The face of a toy robot is a dark, glossy window. Two coloured LEDs behind it are its eyes: they should show when lit and vanish when off.
- Datum: floor below the wheel axis; x right, y forward, z up, in mm.
- It sits in a recess of the head, a rounded square about 77.8 wide and 56.4 high, centred on z 90.
- The recess's floor carries a black film whose front is at y 24.35, with a hole 4.2 across for each LED; the recess's rim is at y 28.
- LEDs at x ±24.5, z 91.5, their tips at y 24.2.
- The face may bulge, but not beyond y 33.
- It falls on its face from 0.85 m without splintering.
- Small fingernails must not lift it out.
- Quantity: 200,000 a year.

Splinters rule out brittle clear plastics such as acrylic, so the panel is polycarbonate. A smoked tint hides the LEDs until they light. It is injection moulded in a polished cavity and gated on its lower edge.

The panel is a shallow cup. Its front is 1.5 mm thick and crowned to a radius of 330 mm, which stiffens it and gives a soft highlight. A rim of about the same thickness reaches back to the film, so the face stands clear of the LED tips by nearly 3 mm at the eyes.

The crown peaks at y 29.4. At the left and right edges it falls to about y 27.1, some 0.9 mm below the head's rim, so a nail finds no edge there; along the top and bottom it stands 0.2 mm proud. A gap all round takes the adhesive: 0.1 mm at the film, growing to about 0.2 mm at the rim, as the recess widens towards the front. The sides have a slight draft towards the front.

CAD program (build123d, mm):

```python
"""Face panel."""

import math
from build123d import *

SEAM_GAP = 0.1
HEAD_ROWS = [(34, 41.2, 60, 120, 4.7, 3.5), (19, 41.9, 58.5, 121.7, 4.6, 3.5), (3, 42.4, 58, 120.8, 4.2, 3.5),
             (-13, 41.6, 58.6, 119.8, 4.2, 3.5), (-28, 39.6, 59.3, 117, 4, 3.4), (-39, 36.6, 62.3, 109, 3.7, 3.2),
             (-44.3, 28.6, 68, 102, 3.4, 3), (-46.5, 14, 76, 93, 2.9, 2.8), (-46.8, 4, 81, 87, 2.5, 2.5)]
HEAD_WAIST_Z = 84
CREASE_Y = 25
FACE_INSET = 2.7
MASK_Y = 24.1
MASK_T = 0.25
FACE_Y, FACE_R, FACE_T = 29.4, 330, 1.5
SUB = Mode.SUBTRACT


def blend(rows, t):
    """The row at t of the fair curve that the rows control."""
    k = min(max(int(t), 0), len(rows) - 2)
    f = t - k
    rows = [[2 * a - b for a, b in zip(rows[0], rows[1])], *rows, [2 * a - b for a, b in zip(rows[-1], rows[-2])]]
    weights = ((1 - f) ** 3, 3 * f ** 3 - 6 * f * f + 4, -3 * f ** 3 + 3 * f * f + 3 * f + 1, f ** 3)
    return [sum(w * v for w, v in zip(weights, column)) / 6 for column in zip(*rows[k:k + 4])]


def full_circle(angle, n):
    """A point of the unit superellipse: n = 2 is round, 6 nearly square."""
    c, s = math.cos(angle), math.sin(angle)
    r = (abs(c) ** n + abs(s) ** n) ** (-1 / n)
    return r * c, r * s


def closed_curve(points):
    return Wire([Edge.make_spline(points, periodic=True, parameters=list(range(len(points) + 1)))])


def head_point(t, angle, inset=0):
    y, half, bottom, top, above, below = blend(HEAD_ROWS, t)
    u, v = full_circle(angle, above if math.sin(angle) > 0 else below)
    return Vector(u * (half - inset), y, HEAD_WAIST_Z + v * ((top - HEAD_WAIST_Z if v > 0 else HEAD_WAIST_Z - bottom) - inset))


def face_outline(inset, count=40):
    """The outline of the face in x and z, set in from the head's crease."""
    t = (HEAD_ROWS[0][0] - CREASE_Y) / (HEAD_ROWS[0][0] - HEAD_ROWS[1][0])
    return [(p.X, p.Z) for p in (head_point(t, math.radians(-80) + k * math.tau / count, inset) for k in range(count))]


def face_prism(y0, inset0, y1, inset1):
    return Solid.make_loft([closed_curve([Vector(x, y, z) for x, z in face_outline(inset)]) for y, inset in ((y0, inset0), (y1, inset1))], True)


def face_crown(wall):
    return Pos(0, FACE_Y - FACE_R, 90) * Solid.make_sphere(FACE_R - wall)


back = MASK_Y + MASK_T
with BuildPart() as part:
    add(face_prism(back, FACE_INSET + SEAM_GAP, FACE_Y + 1, FACE_INSET + SEAM_GAP + 0.07) & face_crown(0))
    add(face_prism(back - 1, FACE_INSET + FACE_T, FACE_Y + 1, FACE_INSET + FACE_T + 0.1) & face_crown(FACE_T), mode=SUB)

result = part.part
```
